The tow tractor's power unit has an open corner on its left, between the side plate and the raised deck. Close it with a small ledge where the driver can lay things. I measure outward from the centre plane and up from the floor. The side plate's outer face is at 413 mm and its top edge at 764. The bulkhead's stepped edge lies at 782 high and rises at 271 out. A deck shelf ends at 271, with its top at 814.65, directly under the deck plate. Fore and aft, there is room from the bulkhead's rear face to the plastic cover, 88 mm further forward. The ledge also ties the shelf to the side plate. Someone will lean on it with 500 N. Apart from the cover and the deck plate, everything round it is welded steel. We build 200 tractors a year.

One folded strip can close the corner and join all three neighbours, so I laser-cut it from 3 mm S235 and bend it twice. Separate plates would need two more weld seams along the visible edges.

- The outer lip stands on the side plate's top edge, flush with its outer face.
- The ledge's top is at 785 mm, so its underside rests on the bulkhead's step.
- The inner upstand meets the shelf's end and stops at 814.65 mm, level with the shelf, so the deck plate lies flat.
- The strip is 86 mm deep, which leaves 2 mm to the cover.

Both bends have an inside radius of about 4 mm. With 500 N in the middle of the 136 mm span, and no help from the bulkhead, the moment is 17 N m. The section's 132 mm³ gives about 128 MPa, below the steel's 235. It is welded in and coated with the frame.

The model, in CadQuery:

```python
"""Left shoulder. x runs outward from the centre plane and z up from the floor; y = 0 is the middle of its depth, 43 ahead of the bulkhead's rear face."""

import cadquery as cq

T3 = 3.04
T6 = 6.35
HALF = 413
BULKHEAD_Y = 854
SIDE_TOP, SHOULDER, SHOULDER_X = 764, 785, 271
SHOULDER_Y = 897
DECK = 821

INNER = T3 + 1  # bend radii
OUTER = INNER + T3

cap = (
    cq.Workplane("XZ")
    .moveTo(HALF, SIDE_TOP)
    .vLineTo(SHOULDER - OUTER)
    .tangentArcPoint((-OUTER, OUTER))
    .hLineTo(SHOULDER_X + T3 + INNER)
    .tangentArcPoint((-INNER, INNER))
    .vLineTo(DECK - T6)
    .hLineTo(SHOULDER_X)
    .vLineTo(SHOULDER - T3 + OUTER)
    .tangentArcPoint((OUTER, -OUTER))
    .hLineTo(HALF - T3 - INNER)
    .tangentArcPoint((INNER, -INNER))
    .vLineTo(SIDE_TOP)
    .close()
    .extrude(SHOULDER_Y - BULKHEAD_Y, both=True)
)

result = cap
```
